- Closes the end of a drone's arm tube and lets a navigation lamp shine out.
- Datum: the tube's end face, on its axis; z outward.
- Tube: 40 mm outside, 36 mm inside.
- The 1 W lamp is 29.6 mm across and 10 mm long, and goes in from the end that faces the tube.
- When the arm folds, a sprung catch holds it by a feature at the very bottom, 21.6 mm from the axis, at z = 11 to 13. The catch reaches 3.2 mm above that edge and pushes sideways with up to 33 N.
- The folded arm comes to rest on a point 21.6 mm to the left, at z = 20.
- Beyond z = 7 nothing may reach further than 22 mm from the axis; before that there is room to 35 mm below.
- Sun, spray, knocks in a van.
- 4,000 a year.

The part must be clear and take knocks, which points to polycarbonate, injection moulded in one piece.

A spigot 8 mm long, 35.6 to 35.9 mm across, is bonded into the tube, and a 44 mm flange covers the tube's end. The lamp sits in a bore of 29.8 mm, widening toward the open end for draft, right behind a window 2.5 mm thick. The window lies 2 mm behind the rim, so a flat surface touches the rim first.

Eight guard ribs, 2.6 mm thick, stand round the body and reach 21.6 mm at the end. The lowest is the one that the catch holds, and the left one meets the rest. With 33 N at about 4 mm from its root, and 10 mm of its length sharing the load, a rib bends at about 14 MPa, against some 60 at yield.

Two ears hang below the body next to the tube, within the first 6 mm.

CAD program (CadQuery, mm):

```python
"""Lamp lens."""

import math
import cadquery as cq

LAMP_LENGTH, LAMP_D, LAMP_RIB_R = 20, 44, 21.6
LAMP_EAR_X, LAMP_EAR_T, LAMP_EAR_R, LAMP_EAR_H = 4.2, 2.8, 30, 6


def tan(degrees):
    return math.tan(math.radians(degrees))


def tapered(x0, x1, y0, y1, z0, z1, draft):
    """A prism from z0 to z1 whose sides lean inward by the draft."""
    lean = abs(z1 - z0) * tan(draft)
    return (
        cq.Workplane("XY", origin=((x0 + x1) / 2, (y0 + y1) / 2, z0))
        .rect(x1 - x0, y1 - y0)
        .workplane(offset=z1 - z0)
        .rect(x1 - x0 - 2 * lean, y1 - y0 - 2 * lean)
        .loft(ruled=True)
    )


def turned(profile):
    """Revolves a profile of (diameter, place along the axis)."""
    points = [(d / 2, s) for d, s in profile]
    return cq.Workplane("XZ").polyline(points).close().revolve(360, (0, 0), (0, 1))


def make_lamp_lens():
    lens = turned([(30.6, -8), (35.6, -8), (35.9, 0), (LAMP_D, 0), (LAMP_D - 0.2, 3), (36, 3), (35.2, LAMP_LENGTH), (27, LAMP_LENGTH), (24, LAMP_LENGTH - 2), (0, LAMP_LENGTH - 2),
                   (0, LAMP_LENGTH - 4.5), (29.8, LAMP_LENGTH - 4.5)])
    rib = tapered(16.5, LAMP_RIB_R + 17 * tan(0.8), -1.3, 1.3, 3, LAMP_LENGTH, 0.8)
    for k in range(8):  # guard ribs
        lens = lens.union(rib.rotate((0, 0, 0), (0, 0, 1), 45 * k))
    for x in (-LAMP_EAR_X, LAMP_EAR_X):  # ears under the guard
        lens = lens.union(tapered(x - LAMP_EAR_T / 2, x + LAMP_EAR_T / 2, -LAMP_EAR_R, -16.5, 0, LAMP_EAR_H, 1))
    return lens


result = make_lamp_lens()
```
